- Carries one guide roller of a fork carriage. The rollers run inside the mast's rails and hold the carriage upright.
- Datum: the outer face of the carriage's side plate, which is 12.7 mm thick and has a 20 mm hole for locating the stub.
- The rail's web faces the plate, 28.24 mm away.
- Roller: 75.5 mm across and 22 mm wide; its inner ring has a 35 mm bore and is 21 mm long.
- Between roller and web 0.15 mm of side play is wanted. A 1 mm shim, 35 x 45 mm, lies behind the roller for adjustment.
- Radial load: 12 kN with the truck fully laden.
- The stub stays in the carriage for life; rollers are replaced.
- 160 a year.

The stub is welded to the side plate, so it is turned from S355, which welds without preheating. A spigot of 19.8 mm, 8 mm long, drops into the plate's hole and places it before welding.

The lengths follow from the gap: 28.24 less 0.15 of play, 22 of roller and 1 of shim leaves a collar 5.09 mm thick. The collar is 45 mm across, like the shim, and gives the weld a wide ring to hold. A thicker or thinner shim then corrects the play after the carriage has been welded.

The roller sits on a journal of 35.02 mm, a light press. It ends flush with the inner ring and 1.15 mm short of the web, so it can't rub. A 1 mm chamfer starts the bearing.

Stress is low. At the collar, 12 kN acts 12 mm out: 144 N m, or 34 MPa in the journal.

The model, in build123d:

```python
"""Carriage stub."""

from build123d import *

WEB_T = 9.525
INNER_X = 179
ROLLER_W = 22
ROLLER_BORE = 35
SHIM = 1
SIDE_PLAY = 0.15
SPIGOT_D = 20
ROLLER_PLATE_X = 146


def outline(corners, radius=0, plane=Plane.XY):
    """A polygon with rounded corners; a corner's third number is its own radius."""
    with BuildSketch() as sketch:
        Polygon(*[c[:2] for c in corners], align=None)
        for c in corners:
            if r := c[2] if len(c) > 2 else radius:
                fillet(sketch.vertices().sort_by_distance((*c[:2], 0))[0], r)
    return plane * sketch.sketch


def section(*corners):
    """The half section (radius, z) of a turned piece from corners (diameter, z); a third number chamfers that corner."""
    points, out = [Vector(c[0] / 2, c[1]) for c in corners], []
    for k, c in enumerate(corners):
        near = [points[k - 1], points[(k + 1) % len(points)]]
        out += [points[k] + (p - points[k]).normalized() * c[2] for p in near] if len(c) > 2 else [points[k]]
    return [(round(p.X, 4), round(p.Y, 4)) for p in out]


def spin(half_section, mode=Mode.ADD):
    revolve(outline(half_section, plane=Plane.XZ), Axis.Z, mode=mode)


def stub_section(gap):
    """A roller's stub that spans the gap to the next web, on a spigot."""
    seat, end = gap - SIDE_PLAY - ROLLER_W - SHIM, gap - SIDE_PLAY - 1
    return section((0, -8), (SPIGOT_D - 0.2, -8, 0.8), (SPIGOT_D - 0.2, 0), (45, 0), (45, seat), (ROLLER_BORE + 0.02, seat), (ROLLER_BORE + 0.02, end, 1), (0, end))


CARRIAGE_GAP = INNER_X - WEB_T / 2 - ROLLER_PLATE_X
CARRIAGE_STUB = stub_section(CARRIAGE_GAP)
half_section = CARRIAGE_STUB

with BuildPart() as part:
    spin(half_section)

result = part.part
```
